Hold a video camera and its transmitter in a rover's nose, and close the opening round the lens. Datum: under the camera's middle, level with two screw posts at 6.5 mm ahead, 12.5 mm either side.

- Opening: 19 mm wide, to 14.5 mm up; a sill stands 11.5 mm ahead.
- Camera: 14 × 14 mm, 8 mm deep, centred 7.5 mm up, with M2 side threads on the lens axis. The lens is 7.6 mm across.
- Transmitter: upright board, 15.6 × 13 × 1 mm, 9.5 mm astern, foot 6 mm up. A 1.21 mm aluminium plate, wider than the cradle, lies against its front. Both may reach 76 °C.
- Leads to grip: two of 0.8 mm at the board's top, 3.5 and 5.5 mm left; one of 1.1 mm, running right from a socket 5 mm right and 17 mm up, which fingers must reach from astern.

A crash pulls forward with 3 N. Ten yearly.

At 76 °C PLA would soften, so the cradle is ABS, printed solid on its floor. Black suits the surround of a lens.

The face is 1.5 mm thick and 18.5 mm wide, 0.25 mm clear of the opening each side. An 8 mm hole passes the lens. Two cheeks, 2.15 mm thick, run back from the face, and the camera hangs between them on its side screws. Its underside is only 0.5 mm above the datum, so the 1.5 mm floor has a window there.

Behind the camera, the cheeks carry an open-topped slot 1.5 mm wide for the transmitter and one 1.41 mm wide for the plate, which sticks out both sides. Both drop in from above.

One post grips the two thin leads and another, out to the right, grips the aerial's. The space between them stays open for fingers at the socket. Two ears, 1.75 mm thick, take the screws; 3 N is little for them.

The model, in CadQuery:

```python
"""Camera cradle. Its face fills the nose opening. The origin is at SEAM_Z, level with the screw posts, under the camera's middle."""

import math
import cadquery as cq

RIGHT, LEFT = -1, 1
SIDES = (RIGHT, LEFT)
PLAY = 0.25  # between printed pieces that nest
GLUE_GAP = 0.1
SEAM_Z = 30
EYE_HALF = 9.5
EYE_Z = (31, 44.5)
POST_D = 6
M2_HOLE = 2.4
PLATE_T = 1.75  # the ears, under the heads of 2 mm thread-forming screws
LENS_Z = 37.5
LENS_D = 7.6
CAMERA = (8, 14, 14)
CAMERA_FRONT_X = 55
CAMERA_X = CAMERA_FRONT_X - CAMERA[0] / 2
CRADLE_HALF = EYE_HALF - PLAY
CRADLE_X, CRADLE_FACE_T = (36, 62.25), 1.5
CRADLE_FLOOR_T, CHEEK_TOP_Z = 1.5, 41.5
LEAD_POST_Y, COAX_POST_Y, COAX_POST_T = (2, CRADLE_HALF), (-17, -19), 3.5
CAMERA_SCREW_SEAT_Y, CAMERA_SCREW_WELL = 8.75, 4.4
CRADLE_SCREWS = [(57.5, s * 12.5) for s in SIDES]
LENS_HOLE_D, LENS_HOOD_D, LENS_HOOD_DEPTH, FACE_RIB_W = 8, 10.5, 0.4, 2
VTX_X = 41.5
VTX_Z = 36
VTX = (1, 15.6, 13)
VTX_TOP_Z = VTX_Z + VTX[2]
UFL_AT = (-5, 11)
UFL_TAIL = (1.5, 4)
UFL_TAIL_AT = 1.5
UFL_FOOT = (VTX_X - VTX[0] / 2, UFL_AT[0], VTX_Z + UFL_AT[1])
COAX_AT = (UFL_FOOT[0] - UFL_TAIL_AT, UFL_FOOT[1] - UFL_TAIL[1], UFL_FOOT[2])
COOLER_T = 1.21
COOLER_X = (VTX_X + VTX[0] / 2, VTX_X + VTX[0] / 2 + COOLER_T)
SIGNAL_WIRE = 0.8
COAX = 1.1
VTX_PADS_Y = (3.5, 5.5, 1.5)
COMB_ABOVE = 2


def both(size):
    return -size, size


def around(middle, size):
    return middle - size / 2, middle + size / 2


def sided(side, span):
    return side * span[0], side * span[1]


def block(x, y, z):
    """A box between three spans."""
    size = [abs(b - a) for a, b in (x, y, z)]
    return cq.Workplane("XY").box(*size).translate((sum(x) / 2, sum(y) / 2, sum(z) / 2))


def rounds(places, d, z):
    """Upright posts, or holes, over a span of height."""
    return cq.Workplane("XY", origin=(0, 0, min(z))).pushPoints(places).circle(d / 2).extrude(abs(z[1] - z[0]))


def rounds_across(places, d, y):
    """Bosses, or holes, along Y at places (x, z)."""
    return cq.Workplane("XZ", origin=(0, max(y), 0)).pushPoints(places).circle(d / 2).extrude(abs(y[1] - y[0]))


def rounds_along(places, d, x):
    """Bosses, or holes, along X at places (y, z)."""
    return cq.Workplane("YZ", origin=(min(x), 0, 0)).pushPoints(places).circle(d / 2).extrude(abs(x[1] - x[0]))


def along(points, x):
    """A cross-section (y, z), extruded over a span of X."""
    return cq.Workplane("YZ", origin=(min(x), 0, 0)).polyline(points).close().extrude(abs(x[1] - x[0]))


rear, front = (x - CAMERA_X for x in CRADLE_X)
lens = [(0, LENS_Z - SEAM_Z)]
cradle = (
    block((rear, front), both(CRADLE_HALF), (0, CRADLE_FLOOR_T))
    .union(block((front - CRADLE_FACE_T, front), both(CRADLE_HALF), (0, EYE_Z[1] - PLAY - SEAM_Z)))
    .cut(rounds_along(lens, LENS_HOLE_D, (front - CRADLE_FACE_T, front)))
    .cut(rounds_along(lens, LENS_HOOD_D, (front - LENS_HOOD_DEPTH, front)))
    .cut(block((front - LENS_HOOD_DEPTH, front), around(0, FACE_RIB_W), (LENS_Z + LENS_D / 2 - SEAM_Z, EYE_Z[1] - SEAM_Z)))
)

# Cheeks with the camera's screw holes; it hangs between them, in a window of the floor
cheek = (CAMERA[1] / 2 + GLUE_GAP, CRADLE_HALF)
for side in SIDES:
    cradle = cradle.union(block((rear, front), sided(side, cheek), (0, CHEEK_TOP_Z - SEAM_Z)))
    cradle = cradle.cut(rounds_across(lens, CAMERA_SCREW_WELL, sided(side, (CAMERA_SCREW_SEAT_Y, CRADLE_HALF))))
cradle = cradle.cut(rounds_across(lens, M2_HOLE, both(CRADLE_HALF)))
cradle = cradle.cut(block((COOLER_X[1] - CAMERA_X, CAMERA[0] / 2 + 2 * PLAY), both(cheek[0]), (0, CRADLE_FLOOR_T)))

# Posts that grip the transmitter's supply leads and the aerial's; between them a finger reaches the U.FL socket from astern
top = VTX_TOP_Z + COMB_ABOVE - SEAM_Z
cradle = cradle.union(block((rear, rear + CRADLE_FACE_T), LEAD_POST_Y, (0, top)))
cradle = cradle.union(block((rear, VTX_X - CAMERA_X), cheek, (0, top)))
for y in VTX_PADS_Y[:2]:
    cradle = cradle.cut(block((rear, rear + CRADLE_FACE_T), around(y, SIGNAL_WIRE), (VTX_TOP_Z - SIGNAL_WIRE - SEAM_Z, top)))
coax_x, coax_z = COAX_AT[0] - CAMERA_X, COAX_AT[2] - SEAM_Z
(near, far), tip = COAX_POST_Y, coax_z + COMB_ABOVE
coax_post = [(-CRADLE_HALF, 0), (far, 0), (far, tip), (near, tip), (-CRADLE_HALF, VTX_Z - SEAM_Z)]
cradle = cradle.union(along(coax_post, around(coax_x, COAX_POST_T)))
cradle = cradle.cut(block(around(coax_x, COAX), (far, -CRADLE_HALF), (coax_z - COAX / 2, tip)))

# Slots for the transmitter and its cooling plate, and two ears
cradle = cradle.cut(block(around(VTX_X - CAMERA_X, VTX[0] + 2 * PLAY), around(0, VTX[1] + 2 * PLAY), (VTX_Z - SEAM_Z, top)))
cradle = cradle.cut(block(around(sum(COOLER_X) / 2 - CAMERA_X, COOLER_T + 2 * GLUE_GAP), both(CRADLE_HALF), (VTX_Z - SEAM_Z, top)))
ears = [(x - CAMERA_X, y) for x, y in CRADLE_SCREWS]
for x, y in ears:
    cradle = cradle.union(block(around(x, POST_D), (math.copysign(CRADLE_HALF, y), y), (0, PLATE_T)))
cradle = cradle.union(rounds(ears, POST_D, (0, PLATE_T)))
cradle = cradle.cut(rounds(ears, M2_HOLE, (0, PLATE_T)))

result = cradle
```
